Two inductive switches tell a vehicle's controller that its lift has reached the top or the bottom. They see the end of the crank's pin, and need a holder.

Zero is the crank's axis, in the plane of the pin's end. The pin is 20 mm across. It stops 17.2 mm behind and 23.4 mm above the axis with the lift up, and 27.4 mm ahead and 9.4 mm below with it down. The switches are M12 x 1, 45 mm long, with two nuts each, 17 mm across flats. They see steel at up to 4 mm.

The frame offers two bosses with M4 threads, their tops 38 mm below the axis. They stand 34.5 mm outboard of the pin's end, 43 and 6 mm ahead of the axis. A fitter reaches them only from above. Expect coolant mist and vibration, but no load. One a vehicle, 200 a year.

With nothing but two light switches to hold, an angle of 2 mm DC01 is enough, laser cut, bent once and zinc plated against the mist.

The upright is 84 mm wide and 75 mm high, which takes in both stopping points of the pin. It stands 20.5 mm outboard of the pin's end. A switch that reaches 18 mm through it has a gap of 2.5 mm, inside its 4 mm range, and its nuts allow for adjustment.

The two 12.5 mm holes are cut in one setting with the outline, so their spacing follows the crank's geometry and needs no setting on the vehicle.

The foot turns outward, away from the crank, and lies on both bosses. Its two 4.5 mm holes stand beside the lower switch and not under it, so that a driver passes straight down to the screws with the switches in place.

CAD program (build123d, mm):

```python
"""Sensor bracket. Holds the two switches that see the crank pin at the ends of the stroke.
The origin is the vehicle's, on the floor between its drive wheels: the crank's axis is at x = -290, z = 130, and the pin's end at y = -99.5.
The front is at -x; outboard, here the vehicle's left, is at -y; z points up."""

import math
from build123d import *

CLEAR = {3: 3.4, 4: 4.5, 5: 5.5, 6: 6.6, 8: 9, 10: 11}  # clearance holes
X = Vector(1, 0, 0)
STROKE = 60
PIVOT_X, PIVOT_Z, TOP_PIVOT_Z, LINK = 165, 142, 280, 70
CRANK_AT = (-290, 130)
THROW = 29
ROD = 112
STRAP_T = 2
STRAP_BEND = 2
SENSOR_HOLE = 12.5
SENSOR_X, SENSOR_Y, SENSOR_Z, SENSOR_SEAT_Y = (-342, -258), -120, 92, -134
SENSOR_SCREWS = [(x, SENSOR_SEAT_Y) for x in (-333, -296)]  # in the frame's two bosses; a driver passes beside the switches


def around(r, degrees, about=(0, 0)):
    return about[0] + r * math.cos(math.radians(degrees)), about[1] + r * math.sin(math.radians(degrees))


def upright(y):
    """A plane across y whose sketch reads (x, z); it faces -y."""
    return Plane.XZ.offset(-y)


def outline(points, r=0):
    """A polygon with rounded corners; a third number in a point is that corner's own radius."""
    corners = [p[:2] for p in points]
    turning = sum(a[0] * b[1] - a[1] * b[0] for a, b in zip(corners, corners[1:] + corners[:1]))
    with BuildSketch() as sketch:
        Polygon(*(corners if turning > 0 else corners[::-1]), align=None)
        for p in points:
            if radius := (p[2] if len(p) > 2 else r):
                fillet(sketch.vertices().sort_by_distance((p[0], p[1], 0))[0], radius)
    return sketch.sketch


def knee(pivot_x, drop=0):
    """The knee of a toggle, (x, z), with the lift so far down."""
    rise = (TOP_PIVOT_Z - drop - PIVOT_Z) / 2
    return pivot_x - math.sqrt(LINK**2 - rise**2), PIVOT_Z + rise


def crank_angle(drop=0):
    """The crank's angle from +x toward +z, with the lift so far down."""
    dx, dz = (a - b for a, b in zip(knee(-PIVOT_X, drop), CRANK_AT))
    reach = math.hypot(dx, dz)
    return math.degrees(math.atan2(dz, dx) + math.acos((reach**2 + THROW**2 - ROD**2) / (2 * reach * THROW)))


def crank_pin(drop=0):
    return around(THROW, crank_angle(drop), CRANK_AT)


def disc(at, r):
    with BuildSketch() as sketch:
        with Locations(at):
            Circle(r)
    return sketch.sketch


t, r, foot, top, heel = STRAP_T, STRAP_BEND, SENSOR_Z, crank_pin()[1] + 14, SENSOR_SEAT_Y - 8
section = outline([(SENSOR_Y, top), (SENSOR_Y, foot, r + t), (heel, foot), (heel, foot + t), (SENSOR_Y - t, foot + t, r), (SENSOR_Y - t, top)])
with BuildPart() as part:
    extrude(Plane.YZ.offset(SENSOR_X[0]) * section, SENSOR_X[1] - SENSOR_X[0], dir=X)
    with Locations(*[(*p, foot) for p in SENSOR_SCREWS]):
        Hole(CLEAR[4] / 2, 2 * t)
    for drop in (0, STROKE):
        extrude(upright(SENSOR_Y) * disc(crank_pin(drop), SENSOR_HOLE / 2), t, mode=Mode.SUBTRACT)

result = part.part
```
